We need a bearing pad between a steel rack and the 63 mm anodised aluminium bore it travels in. The pad sits on the rack's flat back, which lies 27.5 mm from the bore's axis; use the middle of the pad's seat on that plane as the datum. Two spring pins, 2 mm in diameter, stand 2.7 mm out of the rack at ±6.5 mm along the bore.

One pad may have to take 1,260 N sideways, from the push of the gear teeth and the rack's tilt, at speeds up to 100 mm/s, back and forth. It is greased once at assembly and should keep that grease. The rack's back is 26 mm high, and the rack ends 10.8 mm from the datum. Temperature runs from -5 to 60 °C. Yearly need: 4,000.

Acetal slides well on an anodised bore and moulds to size, so each pad comes from the mould finished. It parts on the flat back, and the sides have 2° of draft.

The pad is 21 long and 22 wide, which uses most of the rack's back. Its crown has a radius of 31.45, 0.05 under the bore's, so it bears across its width. At its thickest it measures 3.8.

A channel 6 wide runs along the crown and four shallow grooves cross it, 0.5 deep and 5 apart, to hold grease. About 240 mm² of face is left, so the full load gives a mean of 1,260 / 240 = 5.25 MPa.

Two through holes take the pins. They open into the channel, whose floor is at 3.1, so the pins end 0.4 below it and can't reach the bore.

The part in FreeCAD (millimetres):

```python
"""Slider. z = 0 lies on the rack's back, x runs along the bore."""

import math

import FreeCAD as App
import Part
from FreeCAD import Vector

BORE = 63
EDGE = 0.3
RACK_W = 55
SLIDER_L, SLIDER_W, SLIDER_T, SLIDER_CORNER = 21, 22, 5, 1
SLIDER_R = BORE / 2 - 0.05
SLIDER_DRAFT = 2
CHANNEL_W, CHANNEL_FLOOR, CHANNEL_ROOT = 6, 3.1, 0.9
GREASE_GROOVES, GREASE_PITCH, GREASE_R, GREASE_DEPTH = 4, 5, 0.8, 0.5
PIN_D = 2
PIN_PITCH = 13

X = Vector(1, 0, 0)


def rounded_rectangle(length, width, radius, z):
    x, y = length / 2, width / 2
    cx, cy = x - radius, y - radius
    k = radius * math.sqrt(0.5)
    return Part.Wire([
        Part.LineSegment(Vector(-cx, -y, z), Vector(cx, -y, z)).toShape(),
        Part.Arc(Vector(cx, -y, z), Vector(cx + k, -cy - k, z), Vector(x, -cy, z)).toShape(),
        Part.LineSegment(Vector(x, -cy, z), Vector(x, cy, z)).toShape(),
        Part.Arc(Vector(x, cy, z), Vector(cx + k, cy + k, z), Vector(cx, y, z)).toShape(),
        Part.LineSegment(Vector(cx, y, z), Vector(-cx, y, z)).toShape(),
        Part.Arc(Vector(-cx, y, z), Vector(-cx - k, cy + k, z), Vector(-x, cy, z)).toShape(),
        Part.LineSegment(Vector(-x, cy, z), Vector(-x, -cy, z)).toShape(),
        Part.Arc(Vector(-x, -cy, z), Vector(-cx - k, -cy - k, z), Vector(-cx, -y, z)).toShape(),
    ])


inset = SLIDER_T * math.tan(math.radians(SLIDER_DRAFT))
slider = Part.makeLoft([
    rounded_rectangle(SLIDER_L, SLIDER_W, SLIDER_CORNER, 0),
    rounded_rectangle(SLIDER_L - 2 * inset, SLIDER_W - 2 * inset, SLIDER_CORNER - inset, SLIDER_T),
], True, True)

slider = slider.common(Part.makeCylinder(SLIDER_R, 2 * SLIDER_L, Vector(-SLIDER_L, 0, -RACK_W / 2), X))
for i in range(GREASE_GROOVES):
    x = (i - (GREASE_GROOVES - 1) / 2) * GREASE_PITCH
    slider = slider.cut(Part.makeTorus(SLIDER_R + GREASE_R - GREASE_DEPTH, GREASE_R, Vector(x, 0, -RACK_W / 2), X))

profile = Part.makePolygon([
    Vector(-SLIDER_L, -CHANNEL_W / 2 + EDGE, CHANNEL_FLOOR),
    Vector(-SLIDER_L, CHANNEL_W / 2 - EDGE, CHANNEL_FLOOR),
    Vector(-SLIDER_L, CHANNEL_W / 2 + EDGE, SLIDER_T),
    Vector(-SLIDER_L, -CHANNEL_W / 2 - EDGE, SLIDER_T),
    Vector(-SLIDER_L, -CHANNEL_W / 2 + EDGE, CHANNEL_FLOOR),
])
channel = Part.Face(profile).extrude(Vector(2 * SLIDER_L, 0, 0))
roots = [e for e in channel.Edges if e.Length > SLIDER_L and abs(e.CenterOfMass.z - CHANNEL_FLOOR) < 0.01]
channel = channel.makeFillet(CHANNEL_ROOT, roots)
slider = slider.cut(channel)

for x in (-PIN_PITCH / 2, PIN_PITCH / 2):
    slider = slider.cut(Part.makeCylinder(PIN_D / 2, SLIDER_T + 2, Vector(x, 0, -1)))

result = slider
Part.show(result)
```
